- Measures liquid pressure just before a chromatography column: it holds a bought sensor in the flow.
- Sensor, from behind: M16 × 1.5 thread to 7 mm from the mounting face, a sealing shoulder at 10.5 mm with an 11 × 1 O-ring, and a 9 mm tip that ends at 12.5 mm.
- Mounting: flat on a 4 mm plastic panel with a 14 mm hole for the sensor's body. Block and sensor come off together to the front.
- Tubing: one line from the left and one to the right, each in a flat-bottom 5/16-24 UNF port, 10 mm deep.
- Height free on the panel: 60 mm.
- Up to 800 ml/min at 20 bar; salt buffers, 20% ethanol, 1 M caustic.
- 120 a year.

Two lines arrive from opposite sides, so a long block suits better than a round cell: 80 by 30 mm and 32 mm high. It is milled from PPSU, which takes the caustic and the salt.

The sensor's thread, shoulder and O-ring room are cut from the back in line. An 11 mm chamber runs on to 19 mm deep, which leaves 6.5 mm of liquid in front of the sensor's tip. A 4 mm bore from each end port breaks into that chamber at 16 mm, so the flow sweeps past the sensor. At 800 ml/min it moves at about 1 m/s. With 9.5 mm of plastic beside the chamber, 20 bar makes under 3 MPa there.

Two M4 screws hold the block from the front. They stand on a diagonal, 8.5 mm off the middle line, because the flow bores run along it. Their heads are sunk 6 mm.

CAD program (build123d, mm):

```python
"""Pressure block."""

from build123d import *

PITCH = {2.5: 0.45, 3: 0.5, 4: 0.7, 5: 0.8, 6: 1, 8: 1.25, 10: 1.5}
CLEAR = {2.5: 2.9, 3: 3.4, 4: 4.5, 5: 5.5, 6: 6.6, 10: 11}
RUN_OUT = 2.5  # pitches drilled past a blind thread
PORT_D, PORT_PITCH, PORT_THREAD, PORT_DEPTH = 7.94, 1.058, 7.5, 10  # 5/16-24 UNF flat-bottom port
HEAD_SINK_D = 7.6
BLOCK_CORNER = 4
CELL_H = 32
CELL_PORT_Z = 16
CELL_CHAMBER = (11, 19)
CELL_SCREW_Z = 26
CELL_THREAD, PROBE_PITCH, PROBE_THREAD, PROBE_SEAT = 16, 1.5, (0.5, 7), 10.5
PROBE_RING, PROBE_GLAND = 1, 0.8  # the O-ring under a sensor's face
JUNCTION_BORE = 4
GAUGE_L, GAUGE_W, GAUGE_SCREWS = 80, 30, [(-18, 8.5), (18, -8.5)]  # the pressure block before the column
DOWN = (Align.CENTER, Align.CENTER, Align.MAX)
X = Vector(1, 0, 0)
Z = Vector(0, 0, 1)


def facing(origin, normal, across=None):
    """A place whose z points along the normal."""
    return Location(Plane(origin=origin, x_dir=across, z_dir=normal))


def core(d, pitch=None):
    """The tap drill."""
    return round(d - (pitch or PITCH[d]) + 0.001, 1)


def drilled(d, depth):
    Cylinder(d / 2, depth, align=DOWN, mode=Mode.SUBTRACT)


def tapped(d, depth, pitch=None, floor=None):
    drilled(d, depth)
    drilled(core(d, pitch), floor or depth + RUN_OUT * (pitch or PITCH[d]))


def windows(openings):
    """The sketch of (x, y, length, width, corner radius) openings."""
    with BuildSketch() as cut:
        for x, y, length, width, r in openings:
            with Locations((x, y)):
                RectangleRounded(length, width, r)
    return cut.sketch


BACK = facing((0, 0, 0), -Z)
CELL_GLAND = (CELL_CHAMBER[0] + 2 * PROBE_RING, PROBE_SEAT + PROBE_GLAND)  # the O-ring's room, round the chamber's mouth


def sensor_seat(depth=CELL_CHAMBER[1]):
    """Thread, seat, the O-ring's room and the chamber."""
    tapped(CELL_THREAD, PROBE_THREAD[1] + 1, PROBE_PITCH, PROBE_SEAT)
    drilled(*CELL_GLAND)
    drilled(CELL_CHAMBER[0], depth)


def sunk_holes(places, height):
    with Locations(*[(x, y, height) for x, y in places]):
        drilled(CLEAR[4], height)
        drilled(HEAD_SINK_D, height - CELL_SCREW_Z)


GAUGE_OUTLINE, GAUGE_RUN = (0, 0, GAUGE_L, GAUGE_W, BLOCK_CORNER), (GAUGE_L - CELL_CHAMBER[0]) / 2 + 1
GAUGE_PORTS = [((s * GAUGE_L / 2, 0, CELL_PORT_Z), X * s) for s in (-1, 1)]

with BuildPart() as block:
    extrude(windows([GAUGE_OUTLINE]), CELL_H)
    chamfer(block.faces().sort_by(Axis.Z)[-1].edges(), 1)
    with Locations(BACK):
        sensor_seat()
    sunk_holes(GAUGE_SCREWS, CELL_H)
    with Locations(*[facing(*hole) for hole in GAUGE_PORTS]):
        tapped(PORT_D, PORT_THREAD, PORT_PITCH, PORT_DEPTH)
        drilled(JUNCTION_BORE, GAUGE_RUN)

result = block.part
```
